- An idler in a small walking toy: it makes the two cranks of one leg turn together.
- Datum: its own axis. Two crank gears (24 teeth, module 0.5, 25-degree pressure angle, profile shift +0.2) lie 11.5 mm away, 94 degrees apart.
- On one side of the toy, a driving pinion of 10 teeth with the same tooth form and shift lies 8 mm away. The same gear must serve on both sides.
- It runs on a fixed, slightly tapered ABS post, 3.4 mm across, in a gap 2.9 to 3 mm wide between fixed faces.
- Speed 26 rpm, greased. With the motor stalled on one leg, a tooth carries 27 N.
- Total backlash in each mesh: 0.1 mm.
- 240,000 a year.

The centre distances fix the tooth count: 11.5 mm at module 0.5 makes 46 teeth together, so this gear has 22. Its neighbours are shifted by +0.2, so it takes −0.2 and the centres stay standard. Its teeth are cut 0.05 mm thin, half of the backlash.

The face is 2.7 mm, which leaves 0.2 to 0.3 mm of end play in the gap. At stall the root stress is about 27/(2.7 × 0.5 × 0.37) = 54 MPa. Acetal bears about 65 and runs well on ABS, so it is injection moulded in acetal, with round tooth roots.

The bore is 3.55 mm, about 0.15 over the post, with a 0.3 mm lead-in at one end so that it finds the post. The gear is otherwise a plain disc with no hub. At this thickness there is nothing worth coring out, and one piece fits all four places.

The model, in CadQuery:

```python
"""Thin gear."""

import math
import cadquery as cq


def polar(length, angle):
    return length * math.cos(math.radians(angle)), length * math.sin(math.radians(angle))


LEAD_IN = 0.3
MODULE, BACKLASH = 0.5, 0.1
SLOW_PRESSURE, SLOW_SHIFT = 25, 0.2  # stouter teeth from the driving pinion on; they bear the stalled motor on one leg
THIN_TEETH = 22
THIN_T = 2.7
THIN_BORE = 3.55


def teeth(count, shift, pressure):
    """The outline of a spur gear with round roots, with a tooth on +x."""
    pitch, angle, involute = MODULE * count / 2, math.radians(pressure), lambda a: math.tan(a) - a
    base, root, tip = pitch * math.cos(angle), pitch - MODULE * (1.25 - shift), pitch + MODULE * (1 + shift)
    thick = (math.pi / 2 + 2 * shift * math.tan(angle) - BACKLASH / 2 / MODULE) / count + involute(angle)
    half = lambda r: math.degrees(thick - involute(math.acos(min(base / r, 1))))
    while tip * math.radians(2 * half(tip)) < 0.4 * MODULE:
        tip -= 0.01
    foot = max(root + 0.3 * MODULE, base)
    middle = (foot + tip) / 2
    at = lambda r, way, n: polar(r, n * 360 / count + way * half(r))
    outline = cq.Workplane("XY").moveTo(*at(foot, -1, 0))
    for k in range(count):
        outline = (
            outline.threePointArc(at(middle, -1, k), at(tip, -1, k))
            .lineTo(*at(tip, 1, k))
            .threePointArc(at(middle, 1, k), at(foot, 1, k))
            .threePointArc(at(root, 0, k + 0.5), at(foot, -1, k + 1))
        )
    return outline.close()


gear = (
    teeth(THIN_TEETH, -SLOW_SHIFT, SLOW_PRESSURE)
    .extrude(THIN_T)
    .faces(">Z")
    .workplane(origin=(0, 0, THIN_T))
    .cskHole(THIN_BORE, THIN_BORE + 2 * LEAD_IN, 90)
)

result = gear
```
